- Removable front skin of a tapering pedestal under a robot's arm. It keeps rain and knocks off hoses and cables. Datum: the pedestal's axis, heights above ground.
- Outer shape: at height 568 mm the pedestal is 266 mm wide and its front lies at x = 133; at 893 it is 193 mm wide with its front at x = 55. A straight skirt continues below 568.
- The fixed side skins end 42.5 mm behind the front's outer edge. Behind each seam is a strip with four M5 threads at heights 616, 688, 760 and 832, 28 mm behind that edge.
- A hydraulic cylinder, 60 mm thick, swings out through the upper front on the centre line. It leans forward by up to 17.1° from its foot pin at x = -35, height 563. A rail for its hoses rides on it, 33.5 to 43.5 mm to the right (-y) of the centre line, with its front face 14 mm behind the cylinder's axis.
- A camera housing of about 1 kg sits low on the front, held by two M5 screws, 34 and 112 mm up the slope from height 568. Its cable enters 66 mm up.
- 10 a year.

It has to come off for work on the hoses, so front and both corners are one piece that lifts away. I laser-cut it from 2 mm 5052, which folds without cracking, and bend it twice, to 8 mm inside radius. The bends aren't parallel, because the pedestal narrows upward: the sides lean in by 6.4° and the front by 13.5°.

The returns reach 42 mm back and leave a 0.5 mm seam to the side skins. Their four holes a side are 6.5 mm for M5 screws, since a folded and welded shell won't land exactly on its threads.

The cylinder gets a slot 74 mm wide, 7 mm clear on each side. It starts 235 mm up the slope and is open at the top, so the skin can come off with the cylinder in place. The hose rail reaches further out than the slot, though: at the cylinder's furthest lean it would pass only 0.8 mm behind a top edge of full height, and the 6.5 mm holes alone let the skin shift by 0.75 mm, so the two could touch. I therefore cut the top edge down by 10 mm on the right, from the slot to 50 mm from the centre line, which leaves the rail nearly 6 mm. Below it are two 5.5 mm holes for the camera housing and a 20 mm hole for its cable. The skirt is welded on along the lower edge.

The model, in build123d:

```python
"""Pedestal front."""

import math
from build123d import *

PED_KNEE = 568
PED_TOP = 893
SKIN_T = 2
SKIN_R = 10
PED_HALF, PED_TOP_HALF, PED_TOP_FRONT, PED_RETURN = 133, 96.5, 55, 42
PED_SCREW_Z = (616, 688, 760, 832)
PED_CAMERA_Z = 632
CLEAR = {3: 3.4, 4: 4.5, 5: 5.5, 6: 6.6, 8: 9, 10: 11, 12: 13.5}
Z = Vector(0, 0, 1)
CUT = Mode.SUBTRACT


def facing(point, out, x=None):
    """The place at point whose z looks along out."""
    return Plane(origin=point, z_dir=out, x_dir=x).location


def polar(r, angle, centre=(0, 0)):
    return centre[0] + r * math.cos(math.radians(angle)), centre[1] + r * math.sin(math.radians(angle))


def closed(bends):
    """The face inside straights that join bends, each a single point or an arc's three."""
    edges = [Edge.make_three_point_arc(*bend) for bend in bends if len(bend) == 3]
    edges += [Edge.make_line(a[-1], b[0]) for a, b in zip(bends, bends[1:] + bends[:1]) if (a[-1] - b[0]).length > 1e-6]
    return Face(Wire.combine(edges)[0])


def outline(*corners):
    """A polygon through corners (x, y) or (x, y, fillet radius)."""
    points, bends = [Vector(*c[:2]) for c in corners], []
    for k, (corner, p) in enumerate(zip(corners, points)):
        if len(corner) < 3 or not corner[2]:
            bends.append([p])
            continue
        a, b = (points[k - 1] - p).normalized(), (points[(k + 1) % len(points)] - p).normalized()
        half, r = math.acos(a.dot(b)) / 2, corner[2]
        bends.append([p + a * (r / math.tan(half)), p + (a + b).normalized() * (r / math.sin(half) - r), p + b * (r / math.tan(half))])
    return closed(bends)


def wrap(*circles):
    """A band drawn anticlockwise round circles (x, y, r): r = 0 is a corner, a negative r a hollow."""
    normals, bends = [], []
    for (x0, y0, r0), (x1, y1, r1) in zip(circles, circles[1:] + circles[:1]):
        normals.append(math.degrees(math.atan2(y1 - y0, x1 - x0) - math.acos((r0 - r1) / math.hypot(x1 - x0, y1 - y0))))
    for k, (x, y, r) in enumerate(circles):
        turn = (normals[k] - normals[k - 1]) % 360 - 360 * (r < 0)
        bends.append([Vector(*polar(r, normals[k - 1] + turn * share, (x, y))) for share in ((0, 0.5, 1) if r else (0,))])
    return closed(bends)


def prism(face, z0, z1, plane=Plane.XY, mode=Mode.ADD):
    extrude(plane.offset(z0) * face, amount=z1 - z0, dir=plane.z_dir, mode=mode)


def rods(points, d, length, way=Z, mode=Mode.ADD):
    with Locations(*[facing(p, way) for p in points]):
        Cylinder(d / 2, length, align=(Align.CENTER, Align.CENTER, Align.MIN), mode=mode)


def holes(points, d, depth, out=Z):
    """Holes from points on a face that looks along out."""
    rods(points, d, depth, -out, CUT)


def between(a, b, share):
    return a + (b - a) * share


def taper(z):
    """The half width and the front of the pedestal's skin at a height."""
    share = (z - PED_KNEE) / (PED_TOP - PED_KNEE)
    return between(PED_HALF, PED_TOP_HALF, share), between(PED_HALF, PED_TOP_FRONT, share)


SIDE_LEAN, FRONT_LEAN = (math.degrees(math.atan2(PED_HALF - top, PED_TOP - PED_KNEE)) for top in (PED_TOP_HALF, PED_TOP_FRONT))
FLANK = {s: Pos(0, s * PED_HALF, PED_KNEE) * Rot(90 + s * SIDE_LEAN, 0, 0) for s in (-1, 1)}  # on the skin: x forward, y up the slope, z toward -y
BREAST = Pos(PED_HALF, 0, PED_KNEE) * Rot(0, -FRONT_LEAN, 0) * Plane.YZ.location  # on the front: x across, y up the slope, z outward
CAMERA_HOUSING_SCREWS = [(0, 34), (0, 112)]


def on_flank(z, back):
    """A place on the flank, so far behind the front edge."""
    return taper(z)[1] - back, (z - PED_KNEE) / math.cos(math.radians(SIDE_LEAN))


FLANK_SCREWS = [on_flank(z, PED_RETURN - 14) for z in PED_SCREW_Z]

with BuildPart() as room:  # what the sheet is bent round
    dy, dx = (SKIN_T / math.cos(math.radians(lean)) for lean in (SIDE_LEAN, FRONT_LEAN))
    (w0, f0), (w1, f1), z0, z1 = taper(PED_KNEE - 20), taper(PED_TOP + 20), PED_KNEE - 20, PED_TOP + 20
    prism(outline((-20, z0), (f0 - dx, z0), (f1 - dx, z1), (-20, z1)), -2 * PED_HALF, 2 * PED_HALF, Plane.XZ)
    prism(outline((dy - w0, z0), (w0 - dy, z0), (w1 - dy, z1), (dy - w1, z1)), -30, 2 * PED_HALF, Plane.YZ, Mode.INTERSECT)
    fillet([e for e in room.edges() if e.center().X > 0 and z0 + 1 < e.center().Z < z1 - 1], SKIN_R - SKIN_T)
    seam = [(taper(z)[1] - PED_RETURN, z) for z in (PED_KNEE, PED_TOP)]
    prism(outline(*seam, (2 * PED_HALF, PED_TOP), (2 * PED_HALF, PED_KNEE)), -2 * PED_HALF, 2 * PED_HALF, Plane.XZ, Mode.INTERSECT)
with BuildPart() as front:
    add([Solid.thicken(face, SKIN_T) for face in room.faces() if 0 < face.normal_at().Z < 0.5], clean=False)
    prism(wrap((0, 272, 37), (0, 400, 37)), -5, 1, Plane(BREAST), CUT)  # the shoulder cylinder swings through it
    prism(outline((-50, 324.7, 3), (0, 324.7), (0, 400), (-50, 400)), -5, 1, Plane(BREAST), CUT)  # takes 10 off the top edge, clear of the cylinder's hose rail
    out = Plane(BREAST).z_dir
    holes([(BREAST * Pos(*p, 1)).position for p in CAMERA_HOUSING_SCREWS], CLEAR[5], 2 * SKIN_T, out)
    holes([(BREAST * Pos(0, PED_CAMERA_Z - PED_KNEE + 2, 1)).position], 20, 2 * SKIN_T, out)
    for s in (-1, 1):
        holes([(FLANK[s] * Pos(*p, -s)).position for p in FLANK_SCREWS], 6.5, 2 * SKIN_T, Plane(FLANK[s]).z_dir * -s)

result = front.part
```
